The controller of a prosthetic knee stands beside its oil damper and needs the lower half of a closed case. Origin: the centre of the board's underside, x up the leg, y forward, z away from the damper. The board is 70 × 24 × 1.6 mm, with 2.7 mm holes at (−27, −1) and (6, −3). The damper offers a flat at z = −3, from x = −35 to 1 and y = −20 to −1, with M2.5 threads 5.6 mm deep at (−24, −8) and (−4, −8). Next to that flat the damper's barrel bulges out to z = −2. Above the flat, up to x = 40.5 and forward to y = −2, the motor cover stands out to z = −1.6. Three leads arrive from below through an opening in this cover at x = 35 to 39, y = −12 to −3.5, and bend over the board's top edge. A lid is glued on level with the board's upper face, with a sealant that also shuts the ways of the leads, and all plugs enter above that level. Expect shocks, damp and 200 pieces a year.

The barrel stands 1 mm proud of the mounting flat, so the tray can't lie flat on the damper. It stands on a local foot, 32.5 × 9 mm, and the rest of its floor ends at z = −1.5, 0.5 mm clear of the barrel. Over the motor cover that would leave only 0.1 mm, less than sintering holds to, and the tray might ride on the cover and not sit on its foot. So the floor's underside rises to z = −1.2 there, which leaves 0.8 mm of floor and a gap of 0.4 mm.

The two M2.5 screws have their heads sunk into that foot, just below the tray's floor, so the board lies over them. Two 2.4 mm pegs locate the board, and 5 mm pads hold it 0.4 mm off the floor.

The room runs 5.3 mm past the board's top edge, where a slot in the floor lets the leads in and gives them space to bend. The rim ends level with the board's upper face: the lid gets a plain glue face and the plugs pass over the wall.

With 1.1 mm walls, a foot below and pegs above, the tray suits sintered nylon. At 200 a year a mould wouldn't pay.

CAD program (FreeCAD, mm):

```python
"""Board tray. Two pegs locate the board. Three leads come in through its floor, from under the motor cover."""

import FreeCAD as App
import Part
from FreeCAD import Vector

MOTOR_LEAD_WAY = (-18, -9.5, 102.3, 106)
BOARD_L, BOARD_W, BOARD_T, BOARD_AT, BOARD_GAP = 70, 24, 1.6, (-6, 67), 3
BOARD_HOLES = [(-27, -1), (6, -3)]
CASE_WALL = 1.1
CASE_HEAD = 5
CASE_SCREWS = [(-14, 43), (-14, 63)]
CASE_RELIEF = (0, -1, -1.2)  # the thinner floor over the motor cover: its lower end, front edge and underside

Z = Vector(0, 0, 1)


def oblong(x0, x1, y0, y1, z0, z1, r=0):
    """A block between two levels, with its upright edges rounded."""
    block = Part.makeBox(x1 - x0, y1 - y0, z1 - z0, Vector(x0, y0, z0))
    if not r:
        return block
    upright = [e for e in block.Edges if e.BoundBox.ZLength > (z1 - z0) / 2]
    return block.makeFillet(r, upright)


def disc(d, at, z0, z1):
    return Part.makeCylinder(d / 2, z1 - z0, Vector(*at, z0))


def sunk(at, along, d, depth):
    """A counterbore."""
    return Part.makeCylinder(d / 2, depth, Vector(*at), along)


CASE_FLOOR, CASE_SCREW_SEAT = -0.4, 1.2 - BOARD_GAP
CASE_SCREWS_ON_BOARD = [(z - BOARD_AT[1], x - BOARD_AT[0]) for x, z in CASE_SCREWS]


def case_room(z, grow=0.0):
    """The room round the board, in the board's own axes."""
    play = 0.3 + grow
    return oblong(-BOARD_L / 2 - play, BOARD_L / 2 + CASE_HEAD + play, -BOARD_W / 2 - play, BOARD_W / 2 + play, z, BOARD_T, 0.5 + grow)


(x0, x1, z0, z1), (first, second) = MOTOR_LEAD_WAY, CASE_SCREWS_ON_BOARD
tray = case_room(CASE_FLOOR - CASE_WALL, CASE_WALL).cut(case_room(CASE_FLOOR))
tray = tray.cut(oblong(CASE_RELIEF[0], BOARD_L, -BOARD_W, CASE_RELIEF[1], -BOARD_GAP, CASE_RELIEF[2]))  # clears the motor cover; cut before the foot is added, which stays whole
added = [oblong(first[0] - 8, second[0] + 4.5, first[1] - 4.5, first[1] + 4.5, -BOARD_GAP, CASE_FLOOR - 0.5, 2)]  # the foot that lies on the damper's flat
for hole in BOARD_HOLES:
    added.append(disc(5, hole, CASE_FLOOR, 0))
    added.append(disc(2.4, hole, 0, BOARD_T - 0.2))
tray = tray.multiFuse(added).removeSplitter()
tray = tray.cut(oblong(z0 - BOARD_AT[1], z1 - BOARD_AT[1], x0 - BOARD_AT[0], x1 - BOARD_AT[0], -BOARD_GAP, 0, 1.5))
for at in CASE_SCREWS_ON_BOARD:
    for d, z in ((5.2, CASE_SCREW_SEAT), (2.8, -BOARD_GAP)):
        tray = tray.cut(sunk((*at, CASE_FLOOR), -Z, d, CASE_FLOOR - z))

result = tray.removeSplitter()
Part.show(result)
```
